Yearly need: 200,000, two for each toy car. The part covers the outside of a rear wheel, keeps a trim ring in place and stops the axle from working outward.

Datum: the wheel's axis and the ring's outer face, positive outward, in mm. The ring has a bore of 95 and an outside of 106.4, and is 3 thick. Behind it, the wheel's web lies at −3. The web is 1.6 thick and has 2.8 holes at (31, 18.5), (31, −18.5) and (−36, 0); tapping screws 2.6 x 8 come through it from the car's side. In the middle is a hexagonal pocket, 8 across flats, with the axle's head at −4.

At final assembly the finished wheel is pressed onto the car by its middle. The axle then takes an estimated 830 N at most, through this part. The part may stand out 20, and a child will handle it.

Pressing the axle home is the hardest moment in this part's life. A centre post of 7.6 mm reaches down to the axle's head. It is cored to about 5.3 mm at its end, which leaves 24 mm², so 830 N gives 35 MPa. ABS takes that for a short push, and afterwards the same post keeps the axle in.

The cap is a moulded shell with 1.6 mm walls, parted at its rim. It is 99.6 mm across, so it overlaps the ring's bore by 2.3 mm all round and traps it. Three posts pass through the ring to the web. The screws enter them from behind, so none shows outside. An 8 mm screw goes 6.4 mm into a post, and the pilot is 8.5 mm deep.

The dome stands out 11 mm. Two scallops and a ribbed vent give it its look, and the inside follows them so that the walls stay even.

The model, in build123d:

```python
"""Wheel cap."""

import functools
import math
from build123d import *

THIN = 1.6  # covers and small shells
DRAFT = 1
RIB_DRAFT = 0.6
SKIN = 0.95  # ribs and bosses end this far under the outside
PILOT = 2.05
BOSS = 5.2
RING_T = 3
CAP_PROFILE = [(49.8, 0), (49, 2.5), (38, 7.4), (23, 11)]  # radius, height
SCALLOP_AT, SCALLOP_R, SCALLOP_FLOOR = 50, 32, 3.5
VENT = [(21, -13), (55, -13), (55, 13), (21, 13)]
VENT_FLOOR, VENT_RIB_Y = 5, 4.7
VENT_BAR_X = 36
CAP_SCREWS = [(31, 18.5), (31, -18.5), (-36, 0)]
AXLE_HEX = 8


def set_in(points, inset):
    """The corners of a polygon whose sides have moved in by inset; a side that shrinks to nothing drops out."""
    sides = [(Vector(a), (Vector(b) - Vector(a)).normalized()) for a, b in zip(points, [*points[1:], points[0]])]
    hand = math.copysign(1, sum(Vector(a).cross(Vector(b)).Z for a, b in zip(points, [*points[1:], points[0]])))
    sides = [(at + Vector(-way.Y, way.X) * hand * inset, way) for at, way in sides]
    while True:
        corners = [p + u * ((q - p).cross(v).Z / u.cross(v).Z) for (p, u), (q, v) in zip([sides[-1], *sides], sides)]
        lengths = [(b - a).dot(way) for a, b, (_, way) in zip(corners, [*corners[1:], corners[0]], sides)]
        if min(lengths) > 0.8:
            return [(p.X, p.Y) for p in corners]
        del sides[lengths.index(min(lengths))]


def outline(points, inset=0, radius=0):
    """A polygon, set in by inset, with corners of that radius."""
    with BuildSketch() as shape:
        Polygon(*(set_in(points, inset) if inset else points), align=None)
        if radius:
            fillet(shape.vertices(), radius)
    return shape.sketch


def oblong(x0, x1, y0, y1, radius=0):
    return outline([(x0, y0), (x1, y0), (x1, y1), (x0, y1)], radius=radius)


def rounds(points, d):
    with BuildSketch() as shape:
        with Locations(*points):
            Circle(d / 2)
    return shape.sketch


def prism(sketch, z0, z1, angle=DRAFT, mode=Mode.ADD):
    """The sketch drawn from z0 to z1, narrowing by the draft angle on its way."""
    base = Plane(origin=(0, 0, z0), z_dir=(0, 0, z1 - z0))
    solids = []
    for face in sketch.faces():
        with BuildPart() as one:
            extrude(face.moved(Pos(0, 0, z0)), abs(z1 - z0), dir=base.z_dir)
            if angle:
                draft([f for f in one.faces() if f.bounding_box().size.Z > 0.01], base, angle)
        solids += one.solids()
    return add(solids, mode=mode)


def rib(sketch, tip, root, mode=Mode.ADD):
    """A rib or a pocket: the sketch is its size at the tip, and it widens toward the root."""
    return prism(sketch, tip, root, -RIB_DRAFT, mode)


def boss(points, d, tip, root, mode=Mode.ADD):
    return rib(rounds(points, d), tip, root, mode)


def pilots(points, z0, z1):
    """Holes for tapping screws, which narrow from their lead-in at z0."""
    prism(rounds(points, PILOT), z0, z1, RIB_DRAFT, Mode.SUBTRACT)
    prism(rounds(points, PILOT + 0.6), z0, z0 + math.copysign(0.4, z1 - z0), 45, Mode.SUBTRACT)


def turn(profile, mode=Mode.ADD, radius=0):
    """A (radius, z) outline revolved about z."""
    return revolve(outline(profile, radius=radius).rotate(Axis.X, 90), Axis.Z, mode=mode)


@functools.cache
def cap_form(inset):
    profile = [(r - inset * (k < 2), h - inset * (k > 0) * (0.7 if k == 1 else 1)) for k, (r, h) in enumerate(CAP_PROFILE)]
    if not inset:
        profile.insert(1, (CAP_PROFILE[0][0] - 0.02, 1))  # a land for the gate
    with BuildPart() as form:
        turn([(0, 0), *profile, (0, profile[-1][1])])
        prism(rounds([(0, SCALLOP_AT), (0, -SCALLOP_AT)], 2 * SCALLOP_R + 1.2 * inset), SCALLOP_FLOOR - inset, 15, -28, Mode.SUBTRACT)
        prism(outline(VENT, -inset), VENT_FLOOR - inset, 15, -5, Mode.SUBTRACT)
    return form.part


with BuildPart() as fittings:
    boss(CAP_SCREWS, BOSS, 0, CAP_PROFILE[-1][1])
    boss([(0, 0)], AXLE_HEX - 0.3, 0, CAP_PROFILE[-1][1])
    add(cap_form(SKIN), mode=Mode.INTERSECT)
with BuildPart() as cap:
    add(cap_form(0))
    for y in (-VENT_RIB_Y, VENT_RIB_Y):
        with BuildPart(mode=Mode.PRIVATE) as fin:
            extrude(Plane.XZ.offset(-y) * outline([(VENT[0][0] - 1, VENT_FLOOR - 0.3), (42.5, VENT_FLOOR - 0.3), (37.5, 7.2), (22.5, 10.7), (VENT[0][0] - 1, 10.7)]), 2, both=True)
            prism(oblong(0, 50, y - 0.9, y + 0.9), VENT_FLOOR - 1, 12, 2, Mode.INTERSECT)
        add(fin.part)
    prism(oblong(VENT_BAR_X - 0.8, VENT_BAR_X + 0.8, VENT[0][1] - 1, VENT[-1][1] + 1), VENT_FLOOR - 0.3, VENT_FLOOR + 1.4, 2)
    add(cap_form(THIN), mode=Mode.SUBTRACT)
    add(fittings.part)
    boss(CAP_SCREWS, BOSS - 0.06, -RING_T, 0)
    boss([(0, 0)], AXLE_HEX - 0.38, -RING_T - 1, 0)  # presses the axle home
    pilots(CAP_SCREWS, -RING_T, 5.5)
    boss([(0, 0)], AXLE_HEX - 3, CAP_PROFILE[-1][1] - THIN, -RING_T - 1, Mode.SUBTRACT)

result = cap.part
```
